The roof of a small quadcopter carries a 70 g battery pack, which presses on it with 7 N in hard turns. With x forward from the aircraft's middle, M2 screws hold it at (-56.6, ±9.75), (24, ±12.5) and (38.2, ±12.5); a strap 15 mm wide and 1.3 mm thick goes round the pack at x = -0.6; 2.2 mm pegs of two side covers come up at (-12.3, ±9.05); and a battery plug measuring 10.8 × 5.8 mm over its rim must pass through between the front screws. Propellers sweep to within 18.7 mm of the centreline, the camera cage rises in front of x = 41.6, every half gram counts, and 800 are made a year.

I take the pack's 7 N as a load at the strap on a beam 80.6 mm long. Beside the strap slots some 15 mm of width is left, and in 2 mm phenolic laminate the stress there is about 11 MPa, a tenth of what breaks it. The plate is routed from sheet.

The strap slots are 17.5 × 1.8 mm, so the webbing threads through without folding. The lead hole is 11.6 × 6.4 mm and passes the plug with 0.3 mm or more a side; the leads can be soldered first and the roof put on afterwards. The peg holes are 2.5 mm.

Six slanted slots take out about 0.75 g. The plate is widest, 29.8 mm, at the front screws, and narrows between screw groups, well inside the propellers' sweep. Its upper outer edge is chamfered 0.4 mm. It ends at x = 40.8, leaving 0.8 mm to the cage.

The model, in build123d:

```python
"""Top plate."""

import math
from build123d import *

SIDES = (-1, 1)
TOP_T = 2
M2_CLEAR = 2.2
PLATE_CHAMFER = 0.4
REAR_POST, FRONT_POST = (-56.6, 9.75), (24, 12.5)
NOSE_SCREW_X = 38.2
TOP_EDGE = [(-56.3, 0), (-56.3, 5.5), (-59.3, 7.8), (-59.3, 12.3, 2.4), (-47.5, 12.5), (-45.5, 11.7), (-32, 11.7),
            (-28.5, 13.1), (-18.5, 13.1), (-15, 12.4), (17.5, 12.4), (21.2, 14.9), (26.5, 14.9), (28.5, 13.7),
            (35, 13.7), (36.8, 14.8), (40.8, 14.8, 0.8), (40.8, 10.4, 0.8), (36.5, 9), (36.5, 0)]
TAIL_SLOT = [(-49.3, 2.2), (-35, 2.2), (-25.5, 6.7), (-32.5, 6.7), (-35.5, 5.3), (-45.5, 5.3)]
MIDDLE_SLOT = [(-22.5, 3.6), (1, 3.6), (-4.5, 6.7), (-17.3, 6.7)]
FRONT_SLOT = [(7.5, 2.2), (16, 2.2), (12.5, 5.2), (4.7, 5.2)]
STRAP_X = -0.6
STRAP_SLOT_Y, STRAP_SLOT_L, STRAP_SLOT_W = 9.9, 17.5, 1.8
LEAD_HOLE_X, LEAD_HOLE, LEAD_HOLE_R = 23.2, (6.4, 11.6), 1.1  # passes the XT30 plug
COVER_PEG, PEG_HOLE_D = (-12.3, 9.05), 2.5  # for the side covers' pegs


def outline(points, radius=0.0):
    """A face through (x, y) corners, each rounded by radius or by a third value of its own."""
    corners, ends, edges = [Vector(p[0], p[1]) for p in points], [], []
    for k, here in enumerate(corners):
        back, on = corners[k - 1] - here, corners[(k + 1) % len(corners)] - here
        half = math.radians(back.get_angle(on)) / 2
        wanted = points[k][2] if len(points[k]) > 2 else radius
        if not wanted or half > math.radians(89):
            ends.append((here, here))
            continue
        run = min(wanted / math.tan(half), 0.48 * back.length, 0.48 * on.length)
        sag = run * math.tan(half) * (1 / math.sin(half) - 1)
        back, on = back.normalized(), on.normalized()
        ends.append((here + back * run, here + on * run))
        edges.append(Edge.make_three_point_arc(ends[-1][0], here + (back + on).normalized() * sag, ends[-1][1]))
    edges += [Edge.make_line(ends[k - 1][1], ends[k][0]) for k in range(len(ends))]
    face = Face(Wire.combine(edges)[0])
    return face if face.normal_at().Z > 0 else -face


def flipped(points):
    return [(p[0], -p[1], *p[2:]) for p in reversed(points)]


def both_halves(points):
    """A whole outline from its half at y >= 0."""
    half = [p for k, p in enumerate(points) if p[1] or points[k - 1 if k else 1][0] != p[0]]
    return half + flipped([p for p in half if p[1]])


def pair(x, y):
    return [(x, side * y) for side in SIDES]


POST_HOLES = pair(*REAR_POST) + pair(*FRONT_POST)
NOSE_HOLES = pair(NOSE_SCREW_X, FRONT_POST[1])

with BuildPart() as plate:
    with BuildSketch():
        add(outline(both_halves(TOP_EDGE), 2))
        for slot in (TAIL_SLOT, MIDDLE_SLOT, FRONT_SLOT):
            add([outline(slot, 0.8), outline(flipped(slot), 0.8)], mode=Mode.SUBTRACT)
        with Locations(pair(STRAP_X, STRAP_SLOT_Y)):
            SlotOverall(STRAP_SLOT_L, STRAP_SLOT_W, mode=Mode.SUBTRACT)
        with Locations((LEAD_HOLE_X, 0)):
            RectangleRounded(*LEAD_HOLE, LEAD_HOLE_R, mode=Mode.SUBTRACT)
        with Locations(pair(*COVER_PEG)):
            Circle(PEG_HOLE_D / 2, mode=Mode.SUBTRACT)
        with Locations(POST_HOLES + NOSE_HOLES):
            Circle(M2_CLEAR / 2, mode=Mode.SUBTRACT)
    extrude(amount=TOP_T)
    chamfer(plate.faces().sort_by(Axis.Z)[-1].outer_wire().edges(), PLATE_CHAMFER)

result = plate.part
```
